Between the piston of a 32 mm air cylinder and the moving plate it drives, this rod pushes with 643 N and pulls with 553 N at 8 bar. From the front face of the washer before the piston to the plate is 238.4 mm; behind that face come a 1.6 mm washer, a piston hub 24 mm long with an 8 mm bore, another such washer and an M8 locking nut 9.2 mm high, tightened to 10 N m. The running part slides in a 12 mm lined bush and a seal whose lips open to 11.5 mm, and the last 8 mm at the plate never enter the seal. There an M5 x 20 screw clamps parts 9.6 mm thick, and the rod must be held while it is tightened. Make 300 a year.

C45 is turned at both ends; the running length is ground and hard chromed to 12 mm, for the seal and the bush.

At the piston end a shoulder meets the washer. A 7.97 mm neck centres the hub and an M8 thread takes the nut. The weakest section is the 6.2 mm relief before the thread, 30 mm². The nut's preload, 10 / (0.2 × 0.008) = 6.3 kN, puts 207 MPa there, and the pull adds 18 MPa at most.

At the plate end, flats 10 mm across and 6 mm long take a spanner. Their edges would cut the seal during assembly, so this end is turned down to 11.2 mm and passes inside the 11.5 mm lips. A cone 1.5 mm long then opens them onto the full diameter. Together that is 7.5 mm, within the 8 mm that stay outside the seal.

The M5 thread is 13 mm deep; the screw reaches 10.4 mm into it.

The part in CadQuery (millimetres):

```python
"""Piston rod. z = 0 is the shoulder for the piston."""

import math
import cadquery as cq

STROKE = 200
EXTENDED = 43  # how far the slide stands out
FRONT, REAR = 1, -1
ENDS = (FRONT, REAR)
STOP_PROUD = {FRONT: 4, REAR: 6}  # how far each stop screw is set out of its cap
BREAK = 0.3
SEAL_LEAD = 1.5
DRILL_POINT = 140
M5 = (5, 0.8)
M8 = (8, 1.25)
BODY_L = 272
CAP_T = 18
PAD_PROUD = 1
ROD_D = 11.95  # 12 f7 once it is chromed
ROD_TAPPED = 13
ROD_DRILLED = 16
ROD_END_D, ROD_FLATS, ROD_FLATS_L = 11.2, 10, 6  # the spanner flats lie on a turned-down end that passes inside the seal's lips
NECK_D, NECK_L, RELIEF_D, RELIEF_W, STUD_L = 7.97, 22, 6.2, 3, 39  # the rod's piston end
NECK_LEAD = 1
PISTON_L = 42
WASHER_T = 1.6
BUMPER_SUNK = 2
BODY_END = BODY_L / 2
CAP_END = BODY_END + CAP_T
STOP_X = {way: CAP_END + STOP_PROUD[way] for way in ENDS}
PLATE_X = {FRONT: STOP_X[FRONT] + PAD_PROUD + EXTENDED, REAR: -STOP_X[REAR] - PAD_PROUD - STROKE + EXTENDED}
PISTON_X = EXTENDED - (STROKE + PISTON_L) / 2
HUB_X = PISTON_X + PISTON_L - BUMPER_SUNK
SHOULDER_X = HUB_X + WASHER_T
ROD_L = PLATE_X[FRONT] - SHOULDER_X


def half_section(steps):
    """The section to revolve about z, through (diameter, z) corners."""
    return cq.Workplane("XZ").polyline([(d / 2, z) for d, z in steps]).close()


def tap_drill(thread):
    return round(thread[0] - thread[1], 1)


def point_length(d):
    return d / 2 / math.tan(math.radians(DRILL_POINT / 2))


def mouth(d, lead=BREAK, depth=0):
    """The chamfered start of a hole, as (diameter, depth) steps."""
    return [(d + 2 * lead, depth), (d, depth + lead)]


def drilled(d, depth):
    """The end of a blind hole, with the drill's point."""
    return [(d, depth), (0, depth + point_length(d))]


def tapped(thread, length, depth):
    """A blind thread and the tap drill's hole below it."""
    return [(thread[0], length), (tap_drill(thread), length), *drilled(tap_drill(thread), depth)]


thread_from, flats_from = -NECK_L - RELIEF_W, ROD_L - ROD_FLATS_L
rod = half_section([
    (0, -STUD_L), (M8[0] - 2 * NECK_LEAD, -STUD_L), (M8[0], NECK_LEAD - STUD_L), (M8[0], thread_from), (RELIEF_D, thread_from), (RELIEF_D, -NECK_L),
    (NECK_D - 2 * BREAK, -NECK_L), (NECK_D, NECK_LEAD - NECK_L), (NECK_D, 0), (ROD_D, 0),
    (ROD_D, flats_from - SEAL_LEAD), (ROD_END_D, flats_from), (ROD_END_D, ROD_L - BREAK), (ROD_END_D - 2 * BREAK, ROD_L), (0, ROD_L),
]).revolve(360, (0, 0, 0), (0, 1, 0))

hole_steps = [(0, 0), *mouth(M5[0]), *tapped(M5, ROD_TAPPED, ROD_DRILLED)]
hole = half_section([(d, ROD_L - depth) for d, depth in hole_steps]).revolve(360, (0, 0, 0), (0, 1, 0))

flats = (
    cq.Workplane("XY", origin=(0, 0, ROD_L))
    .rarray(ROD_FLATS + ROD_D, 1, 2, 1)
    .rect(ROD_D, ROD_D)
    .extrude(-ROD_FLATS_L)
)

result = rod.cut(hole).cut(flats)
```
